Between motor and front axle of a solar toy car, one gear must turn the drive through a right angle and slow it down. It runs loose on a fixed 2.0 mm steel shaft. Positions count from the motor's axis, which crosses that shaft. An 8-tooth motor pinion, module 0.5 and 5.1 mm across its tips, asks for 3 : 1; its front end stops 4.3 mm from the shaft's centre. On the other side, a 32-tooth gear of module 0.5, shifted by −0.35, lies 7.5 to 9.5 mm to the right on a parallel axle, 10.4 mm away and 10.5 under load, and asks for 3.2 : 1. Ribs face each other 10.35 mm to the right and 4.4 mm to the left. The torque is 0.2 mN m at 2,670 rpm, unlubricated. 100,000 a year.

The ratios give 24 crown teeth and 10 spur teeth. I mould both in one acetal piece, so no joint has to carry torque between them, and acetal runs dry on steel. Both sets of teeth come from the core, and the gate sits on the crown's smooth rim.

The spur teeth are shifted by +0.35, which thickens their roots and matches the mating gear, so the centre distance stays standard. They are 4.5 mm long against a mating face of 2 mm, so side float doesn't matter there. It does at the crown, because it changes the depth of mesh. So the gear is 14.5 mm long in a space of 14.75 mm, with a small raised boss at each end that rubs at a short radius. The sleeve between the two sets is 3.3 mm in radius at most and clears the pinion's end by 1 mm. The bore is 2.2 mm.

The part in CadQuery (millimetres):

```python
"""Red gear. Crown with a long pinion on its hub; z runs along the shaft to the car's left, from the motor's axis."""

import math
import cadquery as cq

SHAFT_D = 2
SHAFT_PLAY = 0.2
MODULE, PRESSURE_ANGLE = 0.5, 20
CROWN_TEETH = 24
HUB_TEETH = 10
HUB_SHIFT = 0.35
HUB_TIP = 3.15
THINNING = 0.06
CROWN_TIP_X, CROWN_ROOT_X, CROWN_BACK_X = 1.85, 2.95, 4  # from the motor's axis
CROWN_TOOTH = [(5.8, 0.4, 0.8), (6.8, 0.24, 1.1)]  # radius, and the tooth's thickness there at tip and root
HUB_END_X, HUB_FACE, THRUST_R, THRUST_L = -9.9, 4.5, 1.7, 0.3  # the red gear has a thrust boss at each end
THRUST_X = CROWN_BACK_X + THRUST_L


def involute_teeth(teeth, shift, tip, thinning=THINNING):
    """Outline of a spur gear with a tooth on +x."""
    pitch, angle = MODULE * teeth / 2, math.radians(PRESSURE_ANGLE)
    base, root = pitch * math.cos(angle), pitch - (1.25 - shift) * MODULE
    thick = MODULE * (math.pi / 2 + 2 * shift * math.tan(angle)) - thinning

    def flank(r, side, turn):
        roll = math.acos(min(base / r, 1))
        half = thick / (2 * pitch) + math.tan(angle) - angle - math.tan(roll) + roll
        a = side * half + turn
        return r * math.cos(a), r * math.sin(a)

    start = max(base, root)
    middle = (start + tip) / 2
    outline = cq.Workplane("XY").moveTo(*flank(root, 1, -2 * math.pi / teeth))
    for turn in (2 * math.pi * k / teeth for k in range(teeth)):
        outline = outline.lineTo(*flank(root, -1, turn))
        if start > root:
            outline = outline.lineTo(*flank(start, -1, turn))
        outline = (
            outline.threePointArc(flank(middle, -1, turn), flank(tip, -1, turn))
            .lineTo(*flank(tip, 1, turn))
            .threePointArc(flank(middle, 1, turn), flank(start, 1, turn))
        )
        if start > root:
            outline = outline.lineTo(*flank(root, 1, turn))
    return outline.close()


tooth = cq.Workplane("YZ")
for r, at_tip, at_root in CROWN_TOOTH:
    tooth = (
        tooth.copyWorkplane(cq.Workplane("YZ", origin=(r, 0, 0)))
        .polyline([(-at_tip / 2, CROWN_TIP_X), (at_tip / 2, CROWN_TIP_X), (at_root / 2, CROWN_ROOT_X), (-at_root / 2, CROWN_ROOT_X)])
        .close()
    )
tooth = tooth.loft(ruled=True)
crown_teeth = cq.Workplane("XY").polarArray(0, 0, 360, CROWN_TEETH).eachpoint(lambda loc: tooth.val().moved(loc))

hub = involute_teeth(HUB_TEETH, HUB_SHIFT, HUB_TIP).extrude(HUB_FACE).translate((0, 0, HUB_END_X))

outer = CROWN_TOOTH[1][0] + 0.1
crown = (
    cq.Workplane("XZ")
    .polyline([
        (0, HUB_END_X + HUB_FACE), (HUB_TIP + 0.05, HUB_END_X + HUB_FACE), (HUB_TIP + 0.15, CROWN_ROOT_X), (outer, CROWN_ROOT_X),
        (outer, CROWN_BACK_X), (THRUST_R + THRUST_L, CROWN_BACK_X), (THRUST_R, THRUST_X), (0, THRUST_X),
    ])
    .close()
    .revolve(360, (0, 0, 0), (0, 1, 0))
)
thrust = cq.Solid.makeCone(THRUST_R, THRUST_R + THRUST_L, THRUST_L, cq.Vector(0, 0, HUB_END_X - THRUST_L))

gear = hub.union(crown).union(cq.Workplane(obj=thrust)).union(crown_teeth)
gear = gear.faces(">Z").workplane(origin=(0, 0, 0)).hole(SHAFT_D + SHAFT_PLAY)
gear = gear.faces("<Z or >Z").edges(cq.selectors.RadiusNthSelector(0)).chamfer(0.3)

result = gear
```
